Inside the hollow plastic figure of a promotional robot stand two hoops of 20 mm square tube. I need the piece that ties their tops together, carries the audio units and steadies the figure against people who lean on it.

Take x from the centre plane, y forward of the wheel axis and z from the ground. The hoops' top faces are at z = 880, centred on x = ±105, with M5 threads at y = 12 and 66. An amplifier 70 x 90 has two M4 threads underneath at x = 42, y = 4 and 74; a radio 56 x 76 has two at x = -42, y = 9 and 69. Together they weigh under 0.3 kg.

The figure's inner walls stand at about x = ±152 near z = 862. They must be backed softly there, against up to 90 N from either side. 60 a year.

The units weigh almost nothing; the 90 N on the side walls is the real load. I make a flat top of 2 mm 5052 sheet with a lip folded down at each end, cut by laser and bent twice.

The lips' outer faces are at x = ±144. That leaves about 8 mm to the figure's wall, which a 10 mm foam pad fills with a light squeeze. The lips reach 33 mm below the hoops' tops, enough for a pad 24 high centred on 862.

A push at that height bends the sheet with 90 × 19 = 1.7 N m. Across the 104 mm width, less the two bolt holes, that is about 28 MPa, so 2 mm is plenty. The lower corners are rounded by 6 mm, because the figure is lowered past them.

Holes are 5.5 for the M5 screws and 4.5 for the units, which are screwed on from below before the tray goes onto the hoops.

The model, in CadQuery:

```python
"""Top tray."""

import cadquery as cq

SIDES = (1, -1)  # right, left
ALU_T = 2
CLEAR = {3: 3.4, 4: 4.5, 5: 5.5, 6: 6.6, 10: 11}  # clearance holes
TUBE = 20
HOOP_X = 105
HOOP_TOP = 870
TRAY_Z, TRAY_Y, TRAY_HALF, TRAY_L, TRAY_BOLT_YS = HOOP_TOP + TUBE / 2, 39, 144, 104, (12, 66)
AMP_AT, AMP_BOLTS, RADIO_AT, RADIO_BOLTS = (42, TRAY_Y), (0, 70), (-42, TRAY_Y), (0, 60)


def level(z):
    return cq.Workplane("XY", origin=(0, 0, z))


def grid(at, pitch):
    """The two or four bolts of a unit."""
    return sorted({(at[0] + s * pitch[0] / 2, at[1] + t * pitch[1] / 2) for s in SIDES for t in SIDES})


def block(half, bottom, top, radius):
    """A block as long as the tray, with its two long upper edges rounded."""
    return (
        level(bottom)
        .center(0, TRAY_Y)
        .box(2 * half, TRAY_L, top - bottom, centered=(True, True, False))
        .edges("|Y and >Z")
        .fillet(radius)
    )


def both(points):
    return [(s * x, y) for x, y in points for s in SIDES]


TRAY_BOLTS = both([(HOOP_X, y) for y in TRAY_BOLT_YS])
TRAY_SCREWS = grid(AMP_AT, AMP_BOLTS) + grid(RADIO_AT, RADIO_BOLTS)
TRAY_LIP = 34

t = ALU_T
bottom = TRAY_Z + t / 2 - TRAY_LIP

# bent sheet, with inner radii of one thickness
tray = block(TRAY_HALF, bottom, TRAY_Z + t, 2 * t).cut(block(TRAY_HALF - t, bottom, TRAY_Z, t))
tray = tray.edges("|X and <Z").fillet(6)
tray = tray.cut(level(TRAY_Z + t).pushPoints(TRAY_BOLTS).circle(CLEAR[5] / 2).extrude(-t))
tray = tray.cut(level(TRAY_Z + t).pushPoints(TRAY_SCREWS).circle(CLEAR[4] / 2).extrude(-t))

result = tray
```
